A tabletop box of 2.26 kg is carried by a folding handle that swings up from behind it. Millimetres from the middle of the pivot axis.

- Body: 254 wide and 280 long, centred on the axis, sides bowed R800, corners R60. A hinge housing behind it reaches 152.3 from the axis over x ±73.
- Bearing faces at x ±129.9, each with a fixed pivot 8 across. The pivot's head is 17 across and 1.5 thick, its underside at x ±133. A wave washer, 16 across and 0.6 high in use, goes under the head.
- Motion: from 20° below level to upright. Round each pivot the body has a recess, at least 3 deep, with stop faces 160° apart, out to radius 11, and a 12 boss in its middle.
- Load: 90 N at the middle of the grip, along the arms.
- Overall width at most 300. Comfortable in the hand.
- 20,000 a year; no paint.

One ABS moulding makes the arms, grip and stops. The strap is 22 mm wide and 4.5 mm thick, which keeps the handle 269 mm wide over its arms. The inside of the grip is 154.5 mm from the axis in the middle and about 153.6 mm at the ends of the hinge housing, so it passes the housing with about 1.3 mm to spare.

The grip thickens to 9 mm in the middle, where bending is greatest. Pockets from both edges leave 2 mm walls and a 2.5 mm web, and avoid a thick section that would sink. The worst place is 73 mm out, where the grip has thinned to the strap: 45 N x 59 mm over 70 mm³ is 38 MPa, close below ABS's yield of about 40 MPa. Sideways pulls are less well covered.

Each hub has a recess 2.1 mm deep for washer and pivot head, which ends flush. Inside it a lug 50° wide uses up the stops' 160° but for the 110° of swing. The mould parts along the middle of the strap, with slides for the hubs.

CAD program (CadQuery, mm):

```python
"""Handle. About its pivots, lying level."""

import math

import cadquery as cq

DEPTH = 280
BOW = 800
WALL = 2.5
THIN = 2
DRAFT = 0.5
PLAY = 0.3
HANDLE_X = 134.5
STRAP_T = 4.5
STRAP_W = 22
REACH, GRIP_T, GRIP_BOW, GRIP_CELL, HANDLE_R = 154.5, 9, 510, 43, 58
PIVOT_D = 8
PIVOT_HEAD = 17
HEAD_T = 1.5
WASHER_GAP = 0.6
HUB_X = HANDLE_X - STRAP_T
LUG = 25
SIDES = (-1, 1)


def bowed(width, depth, side_bow, end_bow, corner, z):
    """Four bowed sides with round corners, at height z."""
    a, b = width / 2 - side_bow, depth / 2 - end_bow  # centres of the right and the upper bow
    r1, r2 = side_bow - corner, end_bow - corner
    d = math.hypot(a, b)
    t = (r1**2 - r2**2 + d**2) / (2 * d)
    h = math.sqrt(r1**2 - t**2)
    cx, cy = a - (t * a + h * b) / d, (t * b - h * a) / d  # centre of the round corner
    start = math.degrees(math.atan2(cy, cx - a))  # the round corner runs from start to end
    end = math.degrees(math.atan2(cy - b, cx))
    up = cq.Vector(0, 0, 1)
    half = [
        cq.Edge.makeCircle(r, cq.Vector(x, y, z), up, first, last)
        for r, x, y, first, last in (
            (end_bow, 0, b, end, 180 - end),
            (corner, -cx, cy, 180 - end, 180 - start),
            (side_bow, -a, 0, 180 - start, 180 + start),
            (corner, -cx, -cy, 180 + start, 180 + end),
        )
    ]
    other = [edge.rotate(cq.Vector(0, 0, 0), up, 180) for edge in half]
    return cq.Wire.assembleEdges(half + other)


def drafted(outline, z, height, angle=DRAFT):
    """A level outline drawn up from z by height; its sides lean in by angle."""
    lean = height * math.tan(math.radians(angle))
    width, depth, side_bow, end_bow, corner = outline
    low = bowed(*outline, z)
    high = bowed(width - 2 * lean, depth - 2 * lean, side_bow - lean, end_bow - lean, corner - lean, z + height)
    return cq.Workplane(obj=cq.Solid.makeLoft([low, high], True))


def rod(d, start, end):
    """A rod along the x axis."""
    return cq.Workplane("YZ", origin=(start, 0, 0)).circle(d / 2).extrude(end - start)


def strap_outlines(wall):
    """The handle's outer and inner outline, each moved into it by wall; the inner one runs all but straight along the grip."""
    return ((2 * (HANDLE_X - wall), 2 * (REACH + GRIP_T - wall), BOW, GRIP_BOW, HANDLE_R + STRAP_T),
            (2 * (HUB_X + wall), 2 * (REACH + wall), BOW, 5000, HANDLE_R))


radius = STRAP_W / 2
outer, inner = strap_outlines(0)
handle = drafted(outer, 0, radius, 2 * DRAFT).cut(drafted(inner, 0, radius, -2 * DRAFT))

# round ends
ends = (
    cq.Workplane("YZ", origin=(-HANDLE_X - 1, 0, 0))
    .moveTo(0, -radius - 1)
    .lineTo(0, -radius)
    .threePointArc((-radius, 0), (0, radius))
    .lineTo(0, radius + 1)
    .lineTo(-DEPTH, radius + 1)
    .lineTo(-DEPTH, -radius - 1)
    .close()
    .extrude(2 * (HANDLE_X + 1))
)
handle = handle.cut(ends)
handle = handle.edges().filter(lambda e: e.Center().z > 5 and e.Length() > 13).fillet(1)

# pockets in the edges of the grip
outer, inner = strap_outlines(THIN)
cells = (
    cq.Workplane("XY", origin=(0, REACH, WALL / 2))
    .rarray(GRIP_CELL, 1, 3, 1)
    .rect(GRIP_CELL - THIN, 30)
    .extrude(radius, taper=-2 * DRAFT)
)
pockets = (
    drafted(outer, WALL / 2, radius, -2 * DRAFT)
    .cut(drafted(inner, WALL / 2, radius, 2 * DRAFT))
    .intersect(cells)
)
handle = handle.cut(pockets)
handle = handle.union(handle.mirror("XY"))

lug_y = PIVOT_D / 2 + 2.4
lug_z = lug_y * math.tan(math.radians(LUG))
tip_y, tip_z = radius * math.cos(math.radians(LUG)), radius * math.sin(math.radians(LUG))
for side in SIDES:
    lug = (
        cq.Workplane("YZ", origin=(side * (HUB_X + 0.5), 0, 0))
        .moveTo(lug_y, -lug_z)
        .lineTo(tip_y, -tip_z)
        .threePointArc((radius, 0), (tip_y, tip_z))
        .lineTo(lug_y, lug_z)
        .close()
        .extrude(-side * 3)
    )
    handle = handle.union(lug)
    handle = handle.cut(rod(PIVOT_HEAD + 1, side * (HANDLE_X - HEAD_T - WASHER_GAP), side * 140))
handle = handle.cut(rod(PIVOT_D + PLAY, -HANDLE_X, HANDLE_X))

result = handle
```
